Air hoses run from valves on a robot's elbow to its gripper in a corrugated conduit of 21.8 mm nominal diameter, and the conduit needs a guide where it leaves the elbow cover. A clamp just behind already grips it, so the guide only has to steer it sideways as the arm turns. The cover offers a flat facet with two M4 threads 28 mm apart, in a line square to the conduit, whose centre runs 19 mm above the facet midway between them. The wall under those threads is only about 5 mm thick. The quantity is 2,000 a year.

A plain block with a hole does the job. It is 28 mm long along the conduit, 38 mm wide and 34 mm high, milled from 6061 with 1 mm corner radii. The length gives the conduit a bearing surface, but if the bore's mouths were square, the conduit would saw on the front one as the arm swings it. Both mouths therefore have a 2 mm radius, with 24 mm of straight bore between them.

The bore is 22.4 mm and is not split, because the clamp behind takes the pull. It leaves 7.8 mm of metal below and 3.8 mm above, or 1.8 mm above at the rounded mouths. A bore of 21.8 mm, the conduit's nominal size, would give the conduit no clearance, and paint would tighten it further. So the bore is 0.6 mm wider than the conduit, and is kept free of paint.

The two 4.5 mm screw holes run the block's full height beside the bore, so the screw heads stay on top, within reach. At 28 mm pitch less than 1 mm of metal remains between each hole and the bore: 0.55 mm, where a 21.8 mm bore would leave 0.85 mm. I accept that in a guide that only steers, but it is the place to watch when drilling, so the screw holes are drilled first, while the block is solid. The block is tumbled, then painted with the bore masked.

The part in build123d (millimetres):

```python
"""Conduit post."""

import math
from collections import namedtuple
from build123d import *

STOCK = 3
LEAD_IN = 0.5
PITCH = {3: 0.5, 4: 0.7, 5: 0.8, 6: 1, 8: 1.25, 10: 1.5, 12: 1.75, 14: 2}
TAP_DRILL = {3: 2.5, 4: 3.3, 5: 4.2, 6: 5, 8: 6.8, 10: 8.5, 12: 10.2}
CLEAR = {3: 3.4, 4: 4.5, 5: 5.5, 6: 6.6, 8: 9, 10: 11, 12: 13.5, 14: 15.5}
CORD_LEAD, CORD_LEAD_ANGLE = 1.5, 30  # the mouth of a bore that an O-ring enters
POST = (28, 38, 34)
TOOL_CONDUIT_D = 21.8
POST_BORE_D, POST_MOUTH_R = TOOL_CONDUIT_D + 0.6, 2  # the bore is masked from paint, so that the conduit keeps its clearance
WAYS = {"+X": (1, 0, 0), "-X": (-1, 0, 0), "+Y": (0, 1, 0), "-Y": (0, -1, 0), "+Z": (0, 0, 1), "-Z": (0, 0, -1)}
CUT = Mode.SUBTRACT


def point(axis, level, u, v):
    """The point at level along an axis; u and v are the other two coordinates, in the order x, y, z."""
    return Vector({"X": (level, u, v), "Y": (u, level, v), "Z": (u, v, level)}[axis[-1]])


def at(way, level, spot=(0, 0)):
    """A place on a face that looks along way."""
    return Plane(point(way, level, *spot), x_dir=(0, 1, 0) if "X" in way else (1, 0, 0), z_dir=WAYS[way]).location


def on(way, level, spots):
    return [at(way, level, spot) for spot in spots]


def span(u0, u1, v0, v1, r=0):
    return [(u0, v0, r), (u1, v0, r), (u1, v1, r), (u0, v1, r)]


def bends(points):
    """Each corner with its radius and the directions of the sides before and after it."""
    spots = [Vector(p[0], p[1]) for p in points]
    for k, p in enumerate(points):
        yield spots[k], (p[2] if len(p) > 2 else 0), (spots[k] - spots[k - 1]).normalized(), (spots[(k + 1) % len(spots)] - spots[k]).normalized()


def outline(axis, level, points):
    """The face inside an outline, square to an axis."""
    def lift(p):
        return point(axis, level, p.X, p.Y)

    arcs, edges = [], []
    for p, r, a, b in bends(points):
        half = math.radians(a.get_angle(b)) / 2
        reach = r * math.tan(half)
        arcs.append((p - a * reach, p + (b - a).normalized() * (r / math.cos(half) - r) if r else None, p + b * reach))
    for k, (start, middle, end) in enumerate(arcs):
        if middle is not None:
            edges.append(Edge.make_three_point_arc(lift(start), lift(middle), lift(end)))
        following = arcs[(k + 1) % len(arcs)][0]
        if (following - end).length > 1e-6:
            edges.append(Edge.make_line(lift(end), lift(following)))
    return Face(Wire(edges))


def prism(axis, points, low, high):
    return Solid.extrude(outline(axis, low, points), point(axis, high - low, 0, 0))


def turned(profile, place=Location()):
    """A profile of (radius, z) revolved about the z axis of a place."""
    return Solid.revolve(outline("Y", 0, profile), 360, Axis.Z).moved(place)


Facing = namedtuple("Facing", "way level points height frame", defaults=(STOCK + 3, Location()))
Bore = namedtuple("Bore", "place d depth cored fit island sealed", defaults=(0, False, 0, False))  # cored: the opening that is there before
Drilled = namedtuple("Drilled", "places d depth")
Tapped = namedtuple("Tapped", "places d depth fine", defaults=(0,))  # fine: the pitch of a fine thread


def tap_sizes(cut):
    """The pitch of a tapped hole, and its drill."""
    return (cut.fine, cut.d - cut.fine) if cut.fine else (PITCH[cut.d], TAP_DRILL[cut.d])


def pilot_depth(cut):
    """How deep the drill goes before a tap or a reamer."""
    return cut.depth + (2.5 * tap_sizes(cut)[0] if isinstance(cut, Tapped) else 1)


def lead_in(cut):
    """The depth of a fitted bore's chamfer, and its angle to the axis."""
    return (CORD_LEAD, CORD_LEAD_ANGLE) if cut.sealed else (LEAD_IN, 45)


def cutters(cut):
    """The metal that one feature takes away."""
    if isinstance(cut, Facing):
        return [Solid.extrude(outline(cut.way, cut.level, cut.points), Vector(WAYS[cut.way]) * cut.height).moved(cut.frame)]
    r = cut.d / 2
    if isinstance(cut, Bore):
        lead, angle = lead_in(cut)
        mouth = [(r, -lead), (r + lead * math.tan(math.radians(angle)), 0)] if cut.fit else [(r, 0)]
        return [turned([(cut.island / 2, 0), (cut.island / 2, -cut.depth), (r, -cut.depth), *mouth], cut.place)]
    end = [(0, -cut.depth)]
    if not isinstance(cut, Drilled):
        core = tap_sizes(cut)[1] / 2 if isinstance(cut, Tapped) else r - 0.1
        end = [(core, -cut.depth), (core, -pilot_depth(cut)), (0, -pilot_depth(cut))]
    hole = turned([(0, 0), (r, 0), (r, -cut.depth), *end])
    return [hole.moved(place) for place in cut.places]


def machine(cuts):
    """Takes the features out of the part that is being built, one after the other."""
    for cut in cuts:
        add(cutters(cut), mode=CUT)


POST_SCREWS = [(0, -14), (0, 14)]
POST_FACE, POST_BORE_Z = span(-POST[1] / 2, POST[1] / 2, 0, POST[2], 1), 19
POST_CUTS = [Bore(at("+X", POST[0] / 2, (0, POST_BORE_Z)), POST_BORE_D, POST[0] + 1), Drilled(on("+Z", POST[2], POST_SCREWS), CLEAR[4], POST[2] + 0.5)]

with BuildPart() as post:
    add(prism("X", POST_FACE, -POST[0] / 2, POST[0] / 2))
    machine(POST_CUTS)
    fillet([e for e in post.edges().filter_by(GeomType.CIRCLE) if e.radius > TOOL_CONDUIT_D / 2], POST_MOUTH_R)  # both mouths, where the conduit bends away

result = post.part
```
